This body hangs a servo motor on its machine and carries stator, front bearing and seal. z runs rearward from the mounting face, x sideways, y up.
- Machine: 40 mm square, pilot 30 h7 x 3; M4 cap screws (7 mm heads) at radius 23, 45° and 225°, driven from behind, 4 mm shank.
- Seal 17 x 4 from z = -2.8; bearing 20 x 6 from z = 2.5, loaded 127 N radially, 54 N axially both ways.
- Stator Ø36.04, z 14.7 to 37.2; windings reach z = 10.2 between Ø26 and Ø33.
- Rear cap at z = 48.5: spigot Ø36.58 x 3.3; M2.5 at (-17.3, 15), (17.3, -15); tips of the M2 cover screws at (-12.5, 17.6), (12.5, -17.6) reach in to z = 48.1.
- Top, (x, z): M1.6 at x -17.2 and 10.2, z 29.7 and 44.3; earth M2 (-10.8, 34.3); stator lock M2 (0, 33.2); cable slot 12.6 x 6.2 at (-4.8, 41.8).
- IP65, 30 W of heat, 410 g motor, 20,000 a year.

A 36 mm stator inside a 40 mm square leaves 2 mm of wall on the flats. Die-cast A380 fills that, leads the heat to the flange and suits 20,000 a year; the seats are then turned.

The screw heads reach in to 19.5 mm from the axis, so two corners are scooped to 19.4 mm behind a 5 mm flange. That leaves 1.4 mm of wall at the stator's front. Between z = 15 and 34 the scoops narrow from 9.5 to 7 mm, since only the driver passes there.

The bearing sits between a shoulder with a 16 mm bore and a 21 mm circlip groove, which hold it both ways. Its hub runs 1.8 mm past the groove to back the circlip. A cored ring round the hub, down to z = 3.5, gives the windings room and avoids a thick lump of metal. The stator stops on a shoulder at z = 14.7. The M1.6 holes are blind, with at least 0.88 mm left to the sealed bore.

The part in CadQuery (millimetres):

```python
"""Housing."""

import math

import cadquery as cq

FRAME = 40
HALF = FRAME / 2
CORNER_R = 1
HOUSING_L = 48.5
FLANGE_T = 5
PILOT_D, PILOT_H = 30, 3
MOUNT_PCD, MOUNT_HOLE_D = 46, 4.5
MOUNT_ANGLES = (45, 225)
LEAD_IN = 0.3
EDGE_BREAK = 0.2
SCOOP_HEAD = (9.5, 19.4)  # width on the flats, and distance from the axis, where the mounting screw's head sits
SCOOP_KEY = (7, 20.7)  # the same where only its key, or a bit with a 4 mm shank, passes
SCOOP_TAPER = (15, 34)
TAP_DRILL = {1.6: 1.25, 2: 1.6, 2.5: 2.05, 3: 2.5}
PITCH = {1.6: 0.35, 2: 0.4, 2.5: 0.45, 3: 0.5}
SEAL_D, SEAL_W, SEAL_Z = 17, 4, -2.8
WEB_BORE_D = 16
FRONT_BEARING = (9, 20, 6)  # 699: bore, outside, width
FRONT_BEARING_Z = 2.5
FRONT_BEARING_END = FRONT_BEARING_Z + FRONT_BEARING[2]
CLIP_GROOVE_W = 1.1
BORE_GROOVE_D = 21
CLIP_LIP = 1.5  # the edge margin of DIN 472
HUB_D, HUB_END_D = 24.4, 21.8  # its end is coned to clear the coils
HUB_END = FRONT_BEARING_END + CLIP_GROOVE_W + CLIP_LIP + LEAD_IN
HUB_SHOULDER = HUB_END - (HUB_D - HUB_END_D) / 2
WELL_Z, WELL_D, WELL_R, HUB_DRAFT, CORE_DRAFT = 3.5, 33.6, 1, 4, 1.2  # cored ring round the hub
COIL_ROOM_D, COIL_ROOM_Z = 35, 11.5
REGISTER_D, REGISTER_Z = 36.6, 38.2
STACK_Z = 14.7
STATOR_D = 36
LOCK_SCREW, LOCK_Z, LOCK_NOTCH = (2, 2), 33.2, (2.2, 0.25)  # holds the stator when heat eases the shrink fit
LOCK_FLOOR = STATOR_D / 2 - LOCK_NOTCH[1]
SHIELD_T = 3
COVER_Z = HOUSING_L + SHIELD_T
SHIELD_SCREWS = [(-17.3, 15), (17.3, -15)]
SHIELD_SCREW = (2.5, 8)
COVER_SCREWS = [(-12.5, 17.6), (12.5, -17.6)]
COVER_SCREW_HOLE_D = 2.4
TIP_ROOM = 1.5
FOOT_T = 3
OUTLET_THREAD = 1.6
POWER_SCREW_L = 6
FLAT_WASHER, SPRING_WASHER = (3.6, 0.3), (3, 0.4)
WASHERS_T = FLAT_WASHER[1] + SPRING_WASHER[1]
POWER_AT = (37, -6.3, FRAME)
POWER_SCREW_X, POWER_SCREW_NEAR = 7.3, -10.9
POWER_SCREW_FAR = 16.5  # stands where the housing's wall takes a blind thread
POWER_SCREWS = [(s * POWER_SCREW_X, y) for y in (POWER_SCREW_NEAR, POWER_SCREW_FAR) for s in (-1, 1)]
POWER_WAY, POWER_WAY_AT, POWER_WAY_R = (12.6, 6.2), (-4.8, 41.8), 1.7  # slot in the housing
EARTH_AT = (-10.8, 34.3)
EARTH_SCREW = (2, 4)
LUG_T = 0.5
EARTH_WASHER = (4.2, 0.5)


def slope(angle):
    return math.tan(math.radians(angle))


def polar(r, angle):
    return r * math.cos(math.radians(angle)), r * math.sin(math.radians(angle))


def turned(points):
    """A half section of (radius, z) corners, revolved about z."""
    return cq.Workplane("XZ").polyline(points).close().revolve(360, (0, 0, 0), (0, 1, 0))


def hole_depths(d, engaged):
    """Thread depth and drill depth of a blind hole for a screw that enters so far."""
    return engaged + 1.5 * PITCH[d], engaged + 3.1 * PITCH[d]


def tapped_holes(body, plane, points, d, engaged):
    """Cut blind tapped holes with flat floors, from the plane downward."""
    thread, drill = hole_depths(d, engaged)
    return (
        body.copyWorkplane(plane)
        .pushPoints(points).hole(TAP_DRILL[d], drill)
        .pushPoints(points).hole(d, thread)
    )


def scoop_radius(width, root):
    edge_x, edge_y = (FRAME - width) / math.sqrt(2), width / math.sqrt(2)
    rise = edge_x - root
    return (edge_y**2 + rise**2) / (2 * rise)


def scoop(width, root, z):
    """The section of a corner scoop, with the corner on +x."""
    radius = scoop_radius(width, root)
    return cq.Wire.makeCircle(radius, cq.Vector(root + radius, 0, z), cq.Vector(0, 0, 1))


def housing_skin():
    """The square body with its two scoops."""
    skin = (
        cq.Workplane("XY")
        .box(FRAME, FRAME, HOUSING_L, centered=(True, True, False))
        .edges("|Z").fillet(CORNER_R)
    )
    stations = [(FLANGE_T, SCOOP_HEAD), (SCOOP_TAPER[0], SCOOP_HEAD), (SCOOP_TAPER[1], SCOOP_KEY), (COVER_Z, SCOOP_KEY)]
    cutter = cq.Workplane(obj=cq.Solid.makeLoft([scoop(*size, z) for z, size in stations], True))
    for angle in MOUNT_ANGLES:
        skin = skin.cut(cutter.rotate((0, 0, 0), (0, 0, 1), angle))
    return skin


def core_r(z):
    """Radius of the housing's cored bore."""
    return WELL_D / 2 + (z - WELL_Z) * slope(CORE_DRAFT)


WELL_FLOOR = [(HUB_D / 2 + (HUB_SHOULDER - WELL_Z) * slope(HUB_DRAFT), WELL_Z), (core_r(WELL_Z), WELL_Z)]
POWER_HOLES = [(POWER_AT[1] + y, POWER_AT[0] + x) for x, y in POWER_SCREWS]
POWER_GRIP = POWER_SCREW_L - FOOT_T - WASHERS_T
SHIELD_GRIP = SHIELD_SCREW[1] - SHIELD_T
EARTH_GRIP = EARTH_SCREW[1] - LUG_T - EARTH_WASHER[1]

pilot, seal, seat, register = PILOT_D / 2, SEAL_D / 2, FRONT_BEARING[1] / 2, REGISTER_D / 2
groove_end = FRONT_BEARING_END + CLIP_GROOVE_W

front = cq.Workplane("XY").workplane(invert=True)  # local y is -y
top = cq.Workplane("ZX", origin=(0, HALF, 0))  # the motor's upper face; its points are (z, x)
rear = cq.Workplane("XY", origin=(0, 0, HOUSING_L))

housing = housing_skin().faces("<Z").edges().chamfer(EDGE_BREAK)
housing = housing.union(
    turned([(0, 0), (0, -PILOT_H), (pilot - EDGE_BREAK, -PILOT_H), (pilot, EDGE_BREAK - PILOT_H), (pilot, 0)])
)

bore = turned([
    (0, -PILOT_H), (seal + LEAD_IN, -PILOT_H), (seal, LEAD_IN - PILOT_H), (seal, SEAL_Z + SEAL_W),
    (WEB_BORE_D / 2, SEAL_Z + SEAL_W), (WEB_BORE_D / 2, FRONT_BEARING_Z), (seat, FRONT_BEARING_Z),
    (seat, FRONT_BEARING_END), (BORE_GROOVE_D / 2, FRONT_BEARING_END), (BORE_GROOVE_D / 2, groove_end), (seat, groove_end),
    (seat, HUB_END - LEAD_IN), (seat + LEAD_IN, HUB_END), (HUB_END_D / 2, HUB_END), (HUB_D / 2, HUB_SHOULDER), *WELL_FLOOR,
    (core_r(COIL_ROOM_Z), COIL_ROOM_Z), (COIL_ROOM_D / 2, COIL_ROOM_Z), (COIL_ROOM_D / 2, STACK_Z), (STATOR_D / 2, STACK_Z),
    (STATOR_D / 2, REGISTER_Z - 2 * LEAD_IN), (register, REGISTER_Z), (register, HOUSING_L - 2 * LEAD_IN), (register + LEAD_IN, HOUSING_L), (0, HOUSING_L),
])
bore = bore.edges(cq.selectors.BoxSelector((-1, -1, WELL_Z - 0.1), (1, 1, WELL_Z + 0.1))).fillet(WELL_R)
housing = housing.cut(bore)

housing = (
    housing.copyWorkplane(front)
    .pushPoints([polar(MOUNT_PCD / 2, -angle) for angle in MOUNT_ANGLES])
    .cskHole(MOUNT_HOLE_D, MOUNT_HOLE_D + 2 * EDGE_BREAK, 90, FLANGE_T + 1)
)

power_way = (
    cq.Workplane("ZX", origin=(POWER_WAY_AT[0], HALF, POWER_WAY_AT[1]))
    .rect(POWER_WAY[1], POWER_WAY[0])
    .extrude(-HALF / 2)
    .edges("|Y").fillet(POWER_WAY_R)
)
housing = housing.cut(power_way)
housing = housing.newObject(housing.faces(">Y").val().innerWires()).edges().chamfer(EDGE_BREAK)

housing = tapped_holes(housing, top, [(z, x) for x, z in POWER_HOLES], OUTLET_THREAD, POWER_GRIP)
housing = tapped_holes(housing, top, [(EARTH_AT[1], EARTH_AT[0])], EARTH_SCREW[0], EARTH_GRIP)
housing = housing.copyWorkplane(top).pushPoints([(LOCK_Z, 0)]).hole(LOCK_SCREW[0], HALF - LOCK_FLOOR)
housing = tapped_holes(housing, rear, SHIELD_SCREWS, SHIELD_SCREW[0], SHIELD_GRIP)
housing = housing.copyWorkplane(rear).pushPoints(COVER_SCREWS).hole(COVER_SCREW_HOLE_D, TIP_ROOM)

result = housing
```
